In the base of a freezer, a fan draws room air through a condenser. One part is to carry fan and condenser and lead the air from one to the other.

Datum: the fan's axis, at the face on which the fan is mounted from behind.
- Fan: 215 mm bore; four 4.2 mm tapping screws on a 204 mm square; flange 225 mm square.
- Condenser: three fin packs, each 315 mm wide, 270 mm high and 29 mm deep. Their 8 mm copper tubes run across, 34, 66 and 98 mm in front of the datum, at 16, 48, 80 and 112 mm above and below the axis. The tubes are expanded into their supports.
- Deck: 142 mm below the axis, with M5 threads 12 mm behind the datum and 145 mm to each side.
- Front panel with the air inlet: 135 mm in front.
- Air probe, M6, from above: 13 mm in front, 120 mm to the right.
- Mass carried: about 4.5 kg.
- 2,000 a year.

Fan plate, tube supports and air duct are one folded sheet, so fan and tubes keep their places without further brackets. The sheet is 1.2 mm galvanised DX51D, laser-cut and bent, which needs no paint in a dry base.

The back plate is 330 x 280 mm with the 215 mm fan opening. Two sides and a roof run 131 mm forward and end 4 mm short of the front panel, so most of the air the fan draws comes from the inlet and through the fins. The deck closes the duct below. With the front open, the fin packs slide in before the tubes are pushed through.

Each side has 24 holes of 8.1 mm; the 8 mm tubes pass easily and are then expanded tight.

The lower edge is bent backward as a 22 mm foot. Its two screws, 145 mm from the middle, lie outside the fan's 225 mm flange. The fan's screws cut their own thread in 3.2 mm holes.

The model, in CadQuery:

```python
"""Shroud. Tube sheets, air duct and fan plate of the condenser.

The origin is the middle of the plate's rear face, 2 mm below the fan's axis; z points to the front and y upward.
"""

import cadquery as cq

PROBE_D = 6
BASE_Y = 15
DECK = 90
COVER_T = 1.2
GRILLE_X = -180
SUCTION = 8
SHROUD_W, SHROUD_H, SHROUD_Y, FAN_Z = 330, 280, 150, 232
FAN_Y = FAN_Z - (DECK + SHROUD_H / 2)  # height of the fan's axis above the middle of the plate
SHROUD_SCREWS = [(s * 145, -12) for s in (-1, 1)]
AIR_PROBE_AT = (-60 - GRILLE_X, SHROUD_Y - 137)
ROW_Y = 84
ROW_PITCH = 32
ROWS, FIN_HOLES = [ROW_Y + k * ROW_PITCH for k in (1, 0, -1)], [(3.5 - k) * ROW_PITCH for k in range(8)]  # a fin pack to each row, so that the hot row doesn't warm the liquid
TUBES = [(FAN_Y + z, SHROUD_Y - y) for y in ROWS for z in FIN_HOLES]


def bend(edge, wall, t, length):
    """Bent sheet, long in y, that rises from z = 0 to the wall's height at x = edge; its inside radius is t."""
    return (
        cq.Workplane("XZ")
        .moveTo(edge - 3 * t, 0)
        .lineTo(edge - 2 * t, 0)
        .tangentArcPoint((edge, 2 * t), relative=False)
        .lineTo(edge, wall)
        .lineTo(edge - t, wall)
        .lineTo(edge - t, 2 * t)
        .tangentArcPoint((edge - 2 * t, t), relative=False)
        .lineTo(edge - 3 * t, t)
        .close()
        .extrude(length / 2, both=True)
    )


def side(edge, wall, t, width):
    """A bend with its wall, which is wider than the bend and stops 0.1 short of the next wall."""
    upright = cq.Workplane("XY", origin=(edge - t / 2, 0, 2 * t)).box(
        t, width - 2 * (t + 0.1), wall - 2 * t, centered=(True, True, False)
    )
    return bend(edge, wall, t, width - 4 * t).union(upright)


deep = SHROUD_Y - BASE_Y - 4
flat_w, flat_h = SHROUD_W - 4 * COVER_T, SHROUD_H - 4 * COVER_T

# Sheet with three walls toward +z and a flange bent toward -z at its -y edge
right = side(SHROUD_W / 2, deep, COVER_T, SHROUD_H)
left = right.rotate((0, 0, 0), (0, 0, 1), 180)
top = side(SHROUD_H / 2, deep, COVER_T, SHROUD_W).rotate((0, 0, 0), (0, 0, 1), 90)
flange = (
    bend(SHROUD_H / 2, 22 + COVER_T, COVER_T, flat_w)
    .rotate((0, 0, 0), (0, 0, 1), 90)
    .rotate((0, 0, 0), (1, 0, 0), 180)
    .translate((0, 0, COVER_T))
)
shroud = (
    cq.Workplane("XY")
    .box(flat_w, flat_h, COVER_T, centered=(True, True, False))
    .union(right)
    .union(top)
    .union(left)
    .union(flange)
)

# Fan opening and fan screws
fan = cq.Workplane("XY", origin=(0, FAN_Y, 0))
shroud = shroud.cut(fan.circle(215 / 2).extrude(COVER_T))
shroud = shroud.cut(fan.rarray(204, 204, 2, 2).circle(3.2 / 2).extrude(8, both=True))

# Screws in the flange, air probe in the top wall
shroud = shroud.cut(
    cq.Workplane("XZ", origin=(0, -SHROUD_H / 2, 0))
    .pushPoints(SHROUD_SCREWS)
    .circle(5.5 / 2)
    .extrude(8, both=True)
)
shroud = shroud.cut(
    cq.Workplane("XZ", origin=(0, SHROUD_H / 2, 0))
    .pushPoints([AIR_PROBE_AT])
    .circle((PROBE_D + 0.2) / 2)
    .extrude(8, both=True)
)

# Tubes through both side walls
shroud = shroud.cut(
    cq.Workplane("YZ")
    .pushPoints(TUBES)
    .circle((SUCTION + 0.1) / 2)
    .extrude(SHROUD_W, both=True)
)

result = shroud
```
